Fourteen magnets line the inside of this ring in a drone motor, and it must carry their flux from pole to pole and hold them at 14,560 rpm. They are bonded on a 34 mm circle, each 19 degrees wide and 15 mm long, from 8 to 23 mm above the motor's mounting face, and give about 1.14 T in the air gap at 15.6 mm radius. From above, an aluminium cap enters the ring with a 34.05 mm spigot, 4 mm deep, whose lower 2 mm are notched for the magnets' ends, and its shoulder rests at 25 mm. Motor leads pass below, up to 5.5 mm above the mounting face. The motor works outdoors without a housing; 20,000 rings are needed a year.

The ring is a magnetic part first, so it has to be iron. Mild steel S235 tube carries flux well and is cheap. The wall follows from half a pole's flux: 1.14 T x 2.6 mm x 15 mm, spread over 1.5 mm x 18 mm, gives about 1.65 T. A 1 mm wall would need nearly 2.5 T, which is beyond saturation, and the field would leak out and torque fall. The ring is therefore 37 mm outside.

It runs from 7 to 25 mm, longer than the magnets at both ends, which gives the flux more section and the cap's spigot a seat. Below, 1.5 mm remains over the leads.

Bore and outside are turned in one chucking, so that the ring is balanced and the air gap even. The bore's upper edge has a 0.2 mm bevel to start the press fit. Paint keeps rust off the outside; the bore stays bare for the adhesive. Left so, the 2 mm strips between the magnets and the 1 mm below them would rust outdoors, and the rust would creep under the bonds. Once the magnets are bonded, and before the bell is balanced, these places are therefore brushed with epoxy, about 0.1 mm thick, from the cap's spigot down to the lower edge, where it meets the paint. The coat lies over 1 mm behind the magnets' inner faces, which run close to the stator and are kept clean.

The model, in build123d:

```python
"""Flux ring."""

from build123d import *

BELL_D, RING_Z, RING_EDGE = 37, (7, 25), 0.2
RING_BORE = 34  # a wall of 1.5 carries the magnets' flux at under 1.7 T


def section(points):
    """Half of a turned section, from (radius, height) pairs."""
    with BuildSketch(Plane.XZ) as sketch:
        with BuildLine():
            Polyline(*points, close=True)
        make_face()
    return sketch.sketch


# The bore is left unpainted for the magnets' adhesive; epoxy seals it between and below them after bonding
(low, high), r, bore, c = RING_Z, BELL_D / 2, RING_BORE / 2, RING_EDGE
with BuildPart() as ring:
    revolve(section([(bore, low), (r - c, low), (r, low + c), (r, high - c), (r - c, high), (bore + c, high), (bore, high - c)]), Axis.Z)

result = ring.part
```
